- Job: turns with a shutter's winding shaft, carries that shaft's end on a fixed head, and drives an angle sensor.
- Datum: the ring's rear face, z = 0; angles from the middle of the crown's gap.
- Head: glass-filled polyamide journal, 43.0 mm across at z = 0 and 42.7 at z = 13.4, between two stops 14 mm apart.
- Sensor pinion: 20 teeth, module 0.8, 25 degree pressure angle, axis 16 mm off centre, z = 0 to 2.8. It must turn three times per turn of the ring.
- Crown: rear face at z = 4.7, bore 46.4 mm. Keyways 4.15 mm wide reach radius 24.35 at -112.5, 67.5 and 157.5 degrees. Its 2.5 mm collar is closed; ahead of it is a gap 12 mm wide.
- The shaft's seam passes over that gap at radius 23.8.
- Load: 123 N radial at 17 rpm, unlubricated; damp, -10 to 60 °C.
- 60,000 a year.

Three turns of the pinion at 16 mm offset fix 60 internal teeth. I mould the ring in acetal, which runs dry on the polyamide head.

- **Teeth:** they are 3.4 mm wide, 0.6 more than the pinion's, so the ring can float back without its floor touching the pinion. The 54 mm flange leaves 2 mm of wall outside their roots.
- **Bearing:** the remaining 10 mm of bore carries 123/(43 × 10) = 0.3 MPa. The bore tapers with the head, so the play stays at 0.46 mm along its length. End play is 0.6 mm.
- **Crown:** a 46.3 mm sleeve carries it, and three unevenly spaced keys allow one position only. A barb 0.45 mm high snaps over the collar inside the gap. At radius 23.6 it lies 0.2 mm under the shaft's seam when both are centred. A side core in the mould frees it.

CAD program (CadQuery, mm):

```python
"""Toothed ring. Its x points to the crown's gap."""

from math import acos, cos, degrees, pi, radians, sin, tan
import cadquery as cq

DRAFT = 0.6
SLOPE = tan(radians(DRAFT))
TUBE_D = 45
TUBE_WALL = 1
BORE = TUBE_D - 2 * TUBE_WALL
UNIT_D = BORE - 0.3  # of all that slides into the tube
HEAD_FACE = -14
CROWN_Z = -9
COLLAR_T = 2.5
SEAM_GAP = 12
GAP_ANGLE = 112.5
RING_D, RING_Z, RING_L, SLEEVE_D = 54, HEAD_FACE + 0.3, 13.4, 46.3
RING_KEY_W, RING_KEY_R, RING_BARB = 4, 24.2, 0.45
RING_BORE = UNIT_D + 0.75  # its draft leaves 0.46 of play on the head
RING_KEYS = (0, 180, 270)  # the crown goes on in one position only
PRESSURE_ANGLE = 25
ADDENDUM = 0.9
SENSOR_M = 0.8
RING_TEETH = 60
SENSOR_W = 2.8


def polar(r, angle):
    return r * cos(radians(angle)), r * sin(radians(angle))


def rod(d, z0, z1, slope=0):
    """A round that is d across at z0 and narrows toward z1 by slope."""
    profile = [(0, z0), (d / 2, z0), (d / 2 - slope * abs(z1 - z0), z1), (0, z1)]
    return cq.Workplane("XZ").polyline(profile).close().revolve(360, (0, 0, 0), (0, 1, 0))


def gear(module, teeth, backlash):
    """The outline of the room inside an involute ring gear, with a gap on +x."""
    alpha, pitch = radians(PRESSURE_ANGLE), module * teeth / 2
    tip, root, base = pitch + module * 1.15, pitch - module * ADDENDUM, pitch * cos(alpha)
    involute = lambda a: tan(a) - a
    half = lambda r: degrees((pi / 2 + backlash / module) / teeth + involute(alpha) - involute(acos(base / r)))
    middle, step = (root + tip) / 2, 360 / teeth
    outline = cq.Workplane("XY").moveTo(*polar(root, -half(root)))
    for k in range(teeth):
        a = step * k
        outline = (
            outline.threePointArc(polar(middle, a - half(middle)), polar(tip, a - half(tip)))
            .threePointArc(polar(tip, a), polar(tip, a + half(tip)))
            .threePointArc(polar(middle, a + half(middle)), polar(root, a + half(root)))
            .threePointArc(polar(root, a + step / 2), polar(root, a + step - half(root)))
        )
    return outline.close()


flange = CROWN_Z - RING_Z
ring = rod(RING_D, flange, 0, SLOPE).union(rod(SLEEVE_D, flange, RING_L, SLOPE))

# keys for the crown
key = (
    cq.Workplane("XY", origin=(0, 0, flange))
    .center(RING_KEY_R / 2, 0)
    .rect(RING_KEY_R, RING_KEY_W)
    .extrude(RING_L - flange, taper=DRAFT)
)
for angle in RING_KEYS:
    ring = ring.union(key.rotate((0, 0, 0), (0, 0, 1), angle - GAP_ANGLE))

catch = flange + COLLAR_T + 0.1  # barb that lies in the crown's gap
barb = [
    (SLEEVE_D / 2 - 1, catch),
    (SLEEVE_D / 2 + RING_BARB, catch),
    (SLEEVE_D / 2 + RING_BARB, catch + 0.6),
    (SLEEVE_D / 2 - 1, catch + 5),
]
span = degrees((SEAM_GAP - 2) / (SLEEVE_D / 2))
ring = ring.union(
    cq.Workplane("XZ")
    .polyline(barb)
    .close()
    .revolve(span, (0, 0, 0), (0, 1, 0))
    .rotate((0, 0, 0), (0, 0, 1), -span / 2)
)

ring = ring.cut(rod(RING_BORE, 0, RING_L, SLOPE))
ring = ring.cut(gear(SENSOR_M, RING_TEETH, backlash=0.15).extrude(SENSOR_W + 0.6))

result = ring
```
